This is the fixed half of a drone's outer-rotor motor. Heights are from its seat on the mount.

The mount has an 18.6 mm recess, 1.2 mm deep, and four M3 screws coming up from below at x = ±10, y = ±17.5, reaching 6.2 mm in. The stator has a 32 mm bore, is 10 mm high and starts at 11 mm; its windings hang down to 8 mm. The shaft runs in two 8 x 16 x 5 mm bearings, starting at 4 and 22 mm. A wave spring, 0.9 mm high when pressed, sits under the upper one and pushes it up with 20 N. The rotor's ring, 66 mm across, turns from 10 mm upward.

Lift is 69 N, upward through the lower bearing; torque is up to 1.9 N m. Air must come in from below, and three phase leads leave toward -x, each 2.5 mm thick, side by side at 4 mm pitch, with their centres 3.5 mm up. 1,200 a year.

Both bearing seats and the stator's seat must share one axis, so the base is turned from 6061, then milled out for weight and air.

The lower seat is 15.985 mm, a light press, and ends at a 14 mm shoulder. Lift pushes the bearing's outer ring up against it. A motor 60 °C warmer loses 0.011 mm of the press's 0.015 mm, so the ring is also set in retaining compound, which keeps it from creeping round. The upper seat is 16.02 mm, so that ring slides and the spring can take up the play. The tube round the bearings is 18.5 mm outside and also forms the pilot.

The stator sits on a thin outer tube with a shoulder at 11 mm. Six spokes 1.1 mm thick join it to the bearing tube and leave the space between open. The floor is 1 mm thick with twelve 9 mm air holes. The four screw bosses stand 7.5 mm high, for full thread. The rim stops at 9.5 mm, 0.5 mm under the turning ring, and has an 11 mm notch for the leads.

The model, in CadQuery:

```python
"""Motor base."""

import math
import cadquery as cq

LEAD_IN = 0.3
MOTOR_SCREWS = [(x, y) for x in (-10, 10) for y in (-17.5, 17.5)]
MOTOR_PILOT = 18.5
BASE_R = 32
BASE_H = 7.5
BASE_FLOOR = 1
BASE_WALL = 0.9
STATOR_BORE = 32
STATOR_Z = 11
STATOR_H = 10
BEARING = (8, 16, 5)  # 688 ZZ, shielded; the open 688 is only 4 wide
BEARING_Z, BEARING_SEAT, SLIDING_SEAT = (4, 22), 15.985, 16.02  # the lower outer ring is pressed in, the upper one slides
PRELOAD_GAP = 0.9
TOWER_TOP, TOWER_R = BEARING_Z[1] + BEARING[2], MOTOR_PILOT / 2
SPOKES, STATOR_SEAT, SCREW_BOSS = (6, 1.1), (15.05, 16.5), 2.7  # count and thickness; radii of the seat's inside and of its shoulder
BASE_VENTS = (12, 25.8, 9)  # count, radius, diameter
LEAD_NOTCH = (11, 2)  # width, floor
RING_Z = 10
BASE_RIM = RING_Z - 0.5


def spin(corners):
    """Revolves the corners (radius, z) about Z."""
    return cq.Workplane("XZ").polyline(corners).close().revolve(360, (0, 0, 0), (0, 1, 0))


SPRING_SEAT, WAIST_R = BEARING_Z[1] - PRELOAD_GAP, 7
WAIST_RELIEF = (8.1, BEARING_Z[0] + BEARING[2] + 1.5, SPRING_SEAT - 1.2)  # radius, from, to
BASE_PROFILE = [
    (BEARING[1] / 2 + LEAD_IN, -1),
    (MOTOR_PILOT / 2 - 0.1, -1),
    (MOTOR_PILOT / 2, -0.9),
    (MOTOR_PILOT / 2, 0),
    (BASE_R - 0.5, 0),
    (BASE_R, 0.5),
    (BASE_R, BASE_RIM),
    (STATOR_SEAT[1], BASE_RIM),
    (STATOR_SEAT[1], STATOR_Z),
    (STATOR_BORE / 2 - 0.025, STATOR_Z),
    (STATOR_BORE / 2 - 0.025, STATOR_Z + STATOR_H - LEAD_IN),
    (STATOR_BORE / 2 - LEAD_IN, STATOR_Z + STATOR_H),
    (TOWER_R, STATOR_Z + STATOR_H),
    (TOWER_R, TOWER_TOP),
    (BEARING[1] / 2 + LEAD_IN, TOWER_TOP),
    (SLIDING_SEAT / 2, TOWER_TOP - LEAD_IN),
    (SLIDING_SEAT / 2, SPRING_SEAT),
    (WAIST_R, SPRING_SEAT),
    (WAIST_R, BEARING_Z[0] + BEARING[2]),
    (BEARING_SEAT / 2, BEARING_Z[0] + BEARING[2]),
    (BEARING_SEAT / 2, -1 + LEAD_IN),
]


def make_motor_base():
    relief, low, high = WAIST_RELIEF

    # the stator's shoulder and the screw bosses stay standing in the moat
    floor = cq.Workplane("XY", origin=(0, 0, BASE_FLOOR))
    island = floor.circle(STATOR_SEAT[1]).extrude(BASE_H - BASE_FLOOR)
    x, y = MOTOR_SCREWS[-1]
    angle = math.degrees(math.atan2(y, x))
    for a in (angle, -angle):
        arm = floor.slot2D(2 * math.hypot(x, y) + 2 * SCREW_BOSS, 2 * SCREW_BOSS, a).extrude(BASE_H - BASE_FLOOR)
        island = island.union(arm)
    island = (
        island.edges("|Z")
        .filter(lambda e: abs(e.Center().y) > 5 and math.hypot(e.Center().x, e.Center().y) < STATOR_SEAT[1] + 0.01)
        .fillet(3.2)
    )
    moat = floor.circle(BASE_R - BASE_WALL).extrude(BASE_H - BASE_FLOOR).cut(island)

    # between the bearings' tube and the stator's seat
    spokes = (
        cq.Workplane("XY")
        .polarArray(STATOR_SEAT[0], 0, 360, SPOKES[0])
        .rect(STATOR_SEAT[0], SPOKES[1])
        .extrude(STATOR_Z + STATOR_H)
    )
    cells = (
        cq.Workplane("XY")
        .circle(STATOR_SEAT[0])
        .circle(TOWER_R)
        .extrude(STATOR_Z + STATOR_H)
        .cut(spokes)
        .edges("|Z")
        .fillet(2.2)
    )

    base = spin(BASE_PROFILE)
    base = base.cut(spin([(0, low), (relief, low), (relief, high), (0, high)]))
    base = base.cut(
        cq.Workplane("XY", origin=(0, 0, BASE_H))
        .circle(BASE_R - BASE_WALL)
        .circle(STATOR_SEAT[1])
        .extrude(BASE_RIM - BASE_H)
    )
    base = base.cut(moat)
    base = base.cut(
        cq.Workplane("XY")
        .box(15, LEAD_NOTCH[0], BASE_RIM - LEAD_NOTCH[1], centered=(False, True, False))
        .translate((-40, 0, LEAD_NOTCH[1]))
    )
    base = base.cut(cq.Workplane("XY").pushPoints(MOTOR_SCREWS).circle(3 / 2).extrude(BASE_H))
    count, radius, d = BASE_VENTS  # they let the cooling air in
    base = base.cut(
        cq.Workplane("XY").polarArray(radius, 180 / count, 360, count).circle(d / 2).extrude(BASE_FLOOR)
    )
    return base.cut(cells)


result = make_motor_base()
```
